The carrying handle of a pool robot has a hollow bar that is open underneath. This part closes it and is what the fingers touch. Positions are from the robot's middle: x forward, y left, z above the floor.

- The bar's underside is flat at z = 217, between x = -240.4 and -210.85. Its rear edge is curved: x = -240.4 within y = ±22, about -239 at y = ±40 and -236.5 at y = ±61. The seat between the handle's legs is 122.6 mm wide.
- Two posts for 2.9 mm screws end at z = 217, at x = -222, y = ±40. They are of PC-ABS like the bar, 6.5 mm thick, and hang 14 mm down from its top.
- The robot hangs from the hand with its nose down: up to 400 N, pressed by the fingers toward -x on the bar's front.
- Fingers need 26 mm to the body, whose floor there is at z = 186 and whose wall is at x = -180.
- Pool water, sun, wet hands.
- 20,000 a year.

The opening is flat, so a flat plate of 2.2 mm closes it, 31.8 x 122 mm, with 0.3 mm free at each end. The real load is not on this plate: when the robot hangs, the fingers pull against the front of the bar. The plate therefore turns up there into a lip 10 mm high and 2.4 mm thick. It stands about 0.25 mm in front of the bar at its foot. The screws have only 0.15 mm of play in their holes, so they feel the load first; but their posts bend by 0.25 mm at most before the lip's foot rests on the bar's wall. That takes 3 x 2300 MPa x 95 mm⁴ / (14 mm)³ x 0.25 mm = 60 N each, or 30 MPa at a post's root, which PC-ABS stands. The wall carries the rest of the 400 N.

Plate and lip leave about 28 mm for fingers, below and in front, and 26 mm under the screws' heads. ASA stands the sun. The part is injection moulded in a simple two-plate tool parted at the seat face; the lip has 1° of draft. Two 3.2 mm holes take the screws from below.

The plate's rear edge follows the bar's edge, about 0.4 mm inside it: a straight one would jut out behind the curved bar beyond y = ±29, by about 3 mm near the corners. Square edges would hurt fingers that carry 400 N, so the plate's lower edges have a radius of 1.5 mm and the lip's upper front edge one of 1 mm. The tool still parts at the seat face.

CAD program (CadQuery, mm):

```python
"""Handle grip. Closes the hollow bar from below."""

import cadquery as cq

DRAFT = 1
CLEAR = {2.9: 3.2, 3.5: 3.9, 4.2: 4.6, 3: 3.4, 4: 4.5}
HANDLE_GAP = [(0, 123), (-160, 123, 40), (-211, 70, 12)]  # half of the room inside the loop
GRIP_Z = 217
GRIP_HALF = 61
GRIP_SCREW = (-222, 40)

front = HANDLE_GAP[-1][0] + 0.4
edge = [(front + 2.4, GRIP_HALF), (-236.2, GRIP_HALF), (-240, 28)]  # half of the plate; its rear follows the bar's edge, 0.4 inside
plate = (
    cq.Sketch()
    .polygon(edge + [(x, -y) for x, y in reversed(edge)] + edge[:1])
    .vertices("<X")
    .fillet(200)
    .reset()
    .vertices(">Y or <Y")
    .fillet(2)
    .reset()
)
grip = (
    cq.Workplane("XY", origin=(0, 0, GRIP_Z - 2.2))
    .placeSketch(plate)
    .extrude(2.2, taper=-DRAFT)
    .faces("<Z")
    .edges()
    .fillet(1.5)  # the fingers lie round these edges
)

lip = (
    cq.Workplane("XY", origin=(front + 1.2, 0, GRIP_Z))
    .rect(2.4, 2 * (GRIP_HALF - 3))
    .extrude(10, taper=DRAFT)
)
grip = grip.union(lip).faces(">Z").edges(">X").fillet(1)  # and on the lip's upper front edge

screws = (
    cq.Workplane("XY", origin=(0, 0, GRIP_Z - 3))
    .pushPoints([GRIP_SCREW, (GRIP_SCREW[0], -GRIP_SCREW[1])])
    .circle(CLEAR[2.9] / 2)
    .extrude(3)
)
result = grip.cut(screws)
```
